The right wing of an uncrewed aeroplane needs a member that closes its rear edge and carries the hinges of a flap and an aileron. Positions are from the root along the hinge line. The root rib ends at 6 mm and the tip cap's spigot starts at 1,554 mm. Eight hinge shanks of 2.9 mm diameter sit at 56, 266, 486, 696, 807, 1,017, 1,237 and 1,447 mm, at mid-height, and reach 11.4 mm forward of the hinge line. The wing is 17 mm thick at that line throughout and thickens forwards; its skins are 0.8 mm above and 1.1 mm below. The moving surfaces start 2.1 mm behind the line, and servo covers end 12 mm ahead of it. Seven plywood ribs are glued to the member's front, and so are three spruce bearers for covers, at 329 to 387, 1,080 to 1,138 and 1,418 to 1,476 mm. A cedar block is glued to its back from 1,503 mm outwards. Each surface brings 31 N of air load and up to 145 N from its pushrod. Twelve a year, in rain and sun.

This is a long, straight, lightly loaded strip that must take glue on three faces, and on the fourth near the tip, and hold glued-in hinges. Spruce does that at little weight, and it can be sawn to a bevelled section and drilled without tooling.

The strip lies from 3.5 to 11.5 mm ahead of the hinge line. That leaves room for the hinge knuckles behind it and the covers in front, and gives the shanks 8 mm of wood. Its height is about 16.7 mm in front and 15.4 mm behind, bevelled to the skins. I take the smallest height along the span, so that one constant section serves from end to end; thickened epoxy fills the gap elsewhere, which grows to about 0.7 mm at the front edge by the root.

It is 1,548 mm long and fits between rib and tip. The eight 3 mm holes go right through, so surplus glue can escape. At 1,447 mm a bearer covers all but the top 0.8 mm of the hole's front mouth, so that hole and its shank get only a thin coat of glue. Paint seals the rear face, which stays open to the weather as far as 1,503 mm; from there outwards it is left bare for the cedar block's glue.

CAD program (CadQuery, mm):

```python
"""Right rear spar. It is built at the brief's positions along +x and mirrored at the end, so the result runs from the root towards -x; y runs aft from the hinge line, z up."""

import math
import cadquery as cq

BOND = 0.15  # epoxy line
ROWS = ((0, 270, 43), (520, 244, 39), (1040, 204, 35), (1560, 122, 25))  # x, nose to hinge line, thickness
SPAN = 1560
BACK = 17
CAMBER = 0.015
SKINS = {1: 0.8, -1: 1.1}  # upper, lower skin
LINKS = (376, 1127)
ROOT_RIB = 6
SPIGOT = 6
REAR_SPAR = (-11.5, -3.5)
WING_HINGES = (-320, -110, 110, 320)
HINGE_SHANK = 3


def fair(rows):
    """A batten through the rows: the natural cubic spline of each column over the first."""
    at = [r[0] for r in rows]
    step = [b - a for a, b in zip(at, at[1:])]
    bend = [[0.0] * len(rows[0]) for _ in rows]
    for _ in range(40):
        for k in range(1, len(rows) - 1):
            g, h = step[k - 1], step[k]
            bend[k] = [(6 * ((c - b) / h - (b - a) / g) - g * p - h * q) / (2 * (g + h))
                       for a, b, c, p, q in zip(*rows[k - 1:k + 2], bend[k - 1], bend[k + 1])]

    def row(s):
        k = min(max(sum(a <= s for a in at) - 1, 0), len(rows) - 2)
        t = (s - at[k]) / step[k]
        return [(1 - t) * a + t * b + (((1 - t) ** 3 - 1 + t) * p + (t ** 3 - t) * q) * step[k] ** 2 / 6
                for a, b, p, q in zip(rows[k], rows[k + 1], bend[k], bend[k + 1])][1:]
    return row


shape_at = fair(ROWS)


def foil_z(s, side, length, thick):
    """At the share s of the way from the nose to the hinge line: a NACA four-digit section, faired to the thickness BACK."""
    naca = lambda c: 5 * (0.2969 * math.sqrt(c) - 0.126 * c - 0.3516 * c ** 2 + 0.2843 * c ** 3 - 0.1015 * c ** 4)
    half = thick * naca(0.76 * s) + (BACK / 2 - thick * naca(0.76)) * s ** 3
    return side * half + 4 * CAMBER * length * s * (1 - s)


def skin_z(x, y, side, depth=0.0):
    """The height of the upper (1) or lower (-1) skin, at a depth under it."""
    length, thick = shape_at(x)
    here, ahead = (foil_z(1 + (y - d) / length, side, length, thick) for d in (0, 0.1))
    return here - side * depth * math.hypot(1, (here - ahead) / 0.1)


def rear_spar_section():
    height = lambda y, side: round(side * min(side * skin_z(SPAN * k / 8, y, side, SKINS[side] + BOND) for k in range(9)), 2)
    return [(y, height(y, side)) for y, side in zip((*REAR_SPAR, *REAR_SPAR[::-1]), (-1, -1, 1, 1))]


spar_ends = (ROOT_RIB, SPAN - SPIGOT - BOND)
hinge_stations = [middle + x for middle in LINKS for x in WING_HINGES]

spar = (
    cq.Workplane("YZ", origin=(spar_ends[0], 0, 0))
    .polyline(rear_spar_section())
    .close()
    .extrude(spar_ends[1] - spar_ends[0])
)
shanks = (
    cq.Workplane("XZ")
    .pushPoints([(x, 0) for x in hinge_stations])
    .circle(HINGE_SHANK / 2)
    .extrude(20)
)

result = spar.cut(shanks).mirror("YZ")
```
